Motor drives and a battery charger give off heat under the rear cover of a pallet wrapping robot; this panel forms the right half of that cover's rear wall and top. Across the machine it runs from the inboard face of a cheek, 130 mm from the centre line, whose edges it covers, to a side wall whose inner face is at 333.5 mm. The rear face runs from 260 mm above the floor toward a top that would meet it at 700 mm, falls 9.4 degrees forward, and ends 417 mm ahead of the rear face. A film carriage stands 50 mm behind the wall and hides everything up to 280 mm from the centre line. Warm air needs at least 1,000 mm² of outlet that no finger can enter. The shop makes 200 a year and has no press tools.

Rear wall and top are one piece of 1.5 mm DC01, laser cut and bent once by 99.4 degrees. Two pieces would put a weld along the most visible edge of the cover. The bend has a 35 mm outside radius, which a brake can form in steps without a special tool, and which leaves no sharp edge where people lean.

The panel is 203.5 mm wide, so it covers the cheek's edges and meets the side wall, and both can be welded along it.

The outlet has to lie outside the carriage's shadow, beyond 280 mm. I put a column of nine slots at 305 mm from the centre line, each 28 x 5 mm, from 400 to 584 mm up, where warm air gathers. Each slot opens about 135 mm², so nine give 1,210 mm². At 5 mm they are too narrow for a finger.

The part in CadQuery (millimetres):

```python
"""Right housing back. Drawn in its place on the machine: z = 0 is the floor, y = 0 the centre line, and the rear face lies at x = 120, with the front toward -x."""

import math
import cadquery as cq

EDGE_BREAK = 0.3  # of cut edges that a hand meets

HALF_WIDTH, REAR_X, NOSE_X = 335, 120, -450  # the nose is a half circle about NOSE_X
DECK_Z = 260
WELL_HALF = 130  # the well in the covers that the mast stands in
COVER_T, SEAM_X, SEAM_GAP = 1.5, -298, 1
REAR_TOP, NOSE_TOP, SHOULDER_R = 700, 550, 35
SLOPE = math.atan2(REAR_TOP - NOSE_TOP, REAR_X - NOSE_X + HALF_WIDTH)
VENTS, VENT_SLOT = [(305, z) for z in range(400, 590, 23)], (28, 5)
BULKHEAD_X = SEAM_X + SEAM_GAP

width = HALF_WIDTH - COVER_T - WELL_HALF
turn = math.pi / 2 + SLOPE
lead = SHOULDER_R * math.tan(turn / 2)
top_length = (REAR_X - BULKHEAD_X) / math.cos(SLOPE) - lead


def shoulder(radius, angle, beyond=0):
    """A point (x, z) on the bend, or on the flat top at a distance beyond it."""
    return (
        REAR_X - SHOULDER_R + radius * math.cos(angle) - beyond * math.cos(SLOPE),
        REAR_TOP - lead + radius * math.sin(angle) - beyond * math.sin(SLOPE),
    )


def is_cut_edge(edge):
    """The outline and the windows, without the short edges through the sheet and the bend lines."""
    middle = edge.Center()
    at_end = middle.z < DECK_Z + 1 or middle.x < BULKHEAD_X + 1
    bend_line = abs(middle.y - (WELL_HALF + width / 2)) < 0.01 and not at_end
    return edge.Length() > 2 * COVER_T and not bend_line


inner_r = SHOULDER_R - COVER_T
back = (
    cq.Workplane("XZ", origin=(0, WELL_HALF, 0))
    .moveTo(REAR_X, DECK_Z)
    .lineTo(*shoulder(SHOULDER_R, 0))
    .threePointArc(shoulder(SHOULDER_R, turn / 2), shoulder(SHOULDER_R, turn))
    .lineTo(*shoulder(SHOULDER_R, turn, top_length))
    .lineTo(*shoulder(inner_r, turn, top_length))
    .lineTo(*shoulder(inner_r, turn))
    .threePointArc(shoulder(inner_r, turn / 2), shoulder(inner_r, 0))
    .lineTo(REAR_X - COVER_T, DECK_Z)
    .close()
    .extrude(-width)
)

vents = (
    cq.Workplane("YZ", origin=(REAR_X - COVER_T, 0, 0))
    .pushPoints(VENTS)
    .slot2D(*VENT_SLOT)
    .extrude(COVER_T)
)
back = back.cut(vents)

# Sheet that is too large for the tumbler is brushed: its outline and windows lose their edge on both sides.
result = back.edges().filter(is_cut_edge).chamfer(EDGE_BREAK)
```
